On a spraying quadcopter the battery slides backward off a metal tray, and one rail under each side has to guide it. Please make one part serve both sides.

Datum: the tray's top, under the middle of the pack.

- The pack is 193 mm wide, 132 mm long and 77 mm high, and weighs 4.2 kg.
- Each rail stands on a tray strip between 84 and 102.5 mm from the centre line. The strip has M4 threads at 90.5 mm, 48 mm fore and aft. It ends 56.5 mm aft of the datum. Ahead, a handle block stands on it from 74.5 mm onward.
- Two straps go over the pack and round the strip's outer edge.
- The pack must pass over a filler cap that rises 2.6 mm above the tray.
- The frame overhead is at 104.5 mm.

Strapped down, the pack must not creep fore or aft. Unstrapped, a pull on its handle should free it. Mud and spray get everywhere. 800 a year.

The pack has to slide on a wet, gritty surface without grease, so the rail is acetal. It is milled, because 800 a year doesn't justify a mould.

The bed is 8 mm high and lifts the pack 5.4 mm clear of the filler cap. A kerb 18 mm high guides the pack's side with 1 mm of play, and its ends flare by 3 mm to catch a pack that is put in askew.

At each end a heel rises 3 mm over a 6 mm ramp, starting 0.5 mm beyond the pack. Straps keep the pack from climbing it. Without them, a pull takes the pack up the ramp and out, still well below the frame.

The screw heads sit on seats 3.5 mm above the tray, so they stay beneath the sliding face. Both ends are alike, so the rail turns round to fit the other side.

CAD program (build123d, mm):

```python
"""Battery rail. The pack slides on the bed, at -x of the kerb; both ends are alike, so that one rail serves either side.
The origin is on the tray's top at the kerb's inner face, 97.5 mm to the side of the brief's datum; y runs fore and aft."""

from build123d import *

CLEAR = {3: 3.4, 4: 4.5, 5: 5.5, 6: 6.4}    # clearance holes
BATTERY = (193, 132, 77)
RAIL_W = 13.5
RAIL_H = 8
KERB_W = 5
KERB_H = 18
KERB_FLARE = 3
HEEL_H, HEEL_RAMP, HEEL_L = 3, 6, 8                 # the strapped pack can't climb the heel; a pull on its handle takes the loose one over
RAIL_SCREWS, RAIL_SEAT_D, RAIL_SEAT_Z = [(-7, -48), (-7, 48)], 8, 3.5
CUT = Mode.SUBTRACT


def outline(points, plane=Plane.XY):
    return plane * Face(Wire.make_polygon(points))


def rod(d, z0, z1, at=((0, 0),), mode=Mode.ADD, plane=Plane.XY):
    """Cylinders from z0 to z1 along the plane's normal, in the part that is being built."""
    with Locations(*[plane.location * Pos(x, y, (z0 + z1) / 2) for x, y in at]):
        Cylinder(d / 2, abs(z1 - z0), mode=mode)


def hole(d, z0, z1, at=((0, 0),), plane=Plane.XY):
    rod(d, z0, z1, at, CUT, plane)


def block(xs, ys, zs, mode=Mode.ADD):
    with Locations((sum(xs) / 2, sum(ys) / 2, sum(zs) / 2)):
        Box(*(abs(b - a) for a, b in (xs, ys, zs)), mode=mode)


def both(v):
    return -v, v


def mirrored(half):
    return half + [(-p[0], *p[1:]) for p in half[::-1]]


HEEL_FROM = BATTERY[1] / 2 + 0.5
RAIL_END = HEEL_FROM + HEEL_L - 1
RAIL_BED = [(HEEL_FROM, RAIL_H), (HEEL_FROM + HEEL_RAMP, RAIL_H + HEEL_H), (RAIL_END, RAIL_H + HEEL_H)]

with BuildPart() as rail:
    extrude(outline(mirrored(RAIL_BED + [(RAIL_END, 0)]), Plane.YZ), RAIL_W, dir=(-1, 0, 0))
    block((0, KERB_W), both(RAIL_END), (0, KERB_H))
    for end in (1, -1):
        flare = [(0, end * HEEL_FROM), (KERB_FLARE, end * RAIL_END), (0, end * RAIL_END)]
        extrude(outline(flare, Plane.XY.offset(RAIL_H + HEEL_H)), KERB_H, dir=(0, 0, 1), mode=CUT)
    hole(CLEAR[4], 0, RAIL_H, RAIL_SCREWS)
    hole(RAIL_SEAT_D, RAIL_SEAT_Z, RAIL_H, RAIL_SCREWS)

result = rail.part
```
